A 35 mm ceramic mixer cartridge lies in the arm of a kitchen tap and needs a nut that clamps it down and hides it when the lever is tilted. Taking the cartridge's shoulder as z = 0, its 27 mm collar rises to z = 6, the arm ends at z = 10.5, and the arm's bore carries an M38 x 1.5 thread from there past the shoulder. The 9 mm square stem pivots on the axis at z = 10.5 and tilts 25 degrees; the hollow lever on it, 39 mm wide inside at its rim, then comes down to z = 16.8 at the underside of its boss, while its rim rises to z = 19.5 on the side that lifts. In a 25 bar proof test the water can lift the cartridge with up to 2.4 kN. The nut gets wet and is seen. 20,000 a year.

I turn the nut from free-cutting C360 brass and coat it black, because part of it shows. The threaded ring is 10.5 mm high and ends flush with the arm. Over about 8.5 mm of full thread, 2.4 kN means some 5 MPa of shear. The 27.5 mm bore clears the cartridge's collar and leaves a broad ring to press on its shoulder.

Above the arm the nut carries on as a dome of 17 mm radius, centred on the stem's pivot. The lever's rim swings about the same point, so the gap between them stays even as it tilts, and the dome covers the view into the arm. It stops 6 mm above the arm's end, at z = 16.5, just 0.3 mm lower than the tilted lever's boss. On the side that lifts, a slit of 3 mm stays open between dome and rim: the stem shows in it, and at a slant the top of the cartridge round the stem, but not the inside of the arm. So the nut as drawn doesn't fully hide the cartridge, as it has to. The dome must rise to 9 mm above the arm's end, level with the lifted rim at z = 19.5, where its wall runs out to 0.7 mm. For that the underside of the lever's boss and the set screw in it must move up 3 mm; the tilted boss then clears the dome by 1.5 mm and still holds nearly 10 mm of the stem.

The nut has to be tightened before the lever goes on, so two flats 30 mm apart are milled on the dome for a spanner. They thin its wall to 1.25 mm, which is enough for a few newton metres.

The part in FreeCAD (millimetres):

```python
"""Cartridge nut. z = 0 bears on the cartridge; the dome fills the lower 6 mm of the gap under the tilted lever."""

import FreeCAD as App
import Part
from FreeCAD import Vector

ARM_END = 64.5
FLOOR_X = 24
CARTRIDGE_H = 30
COLLAR_D = 27
RING_BORE = COLLAR_D + 0.5
RING_H = ARM_END - FLOOR_X - CARTRIDGE_H
RING_D = 38
DOME_R = 17
DOME_H = 6
DOME_AF = 30

dome = Part.makeSphere(DOME_R, Vector(0, 0, RING_H)).common(
    Part.makeBox(
        DOME_AF, RING_D, DOME_H,  # spanner flats
        Vector(-DOME_AF / 2, -RING_D / 2, RING_H),
    )
)

ring = Part.makeCylinder(RING_D / 2, RING_H)
rims = [e for e in ring.Edges if isinstance(e.Curve, Part.Circle)]
ring = ring.makeChamfer(1, rims)

bore = Part.makeCylinder(RING_BORE / 2, RING_H + DOME_H + 2, Vector(0, 0, -1))
nut = ring.fuse(dome).cut(bore).removeSplitter()

result = nut
Part.show(result)
```
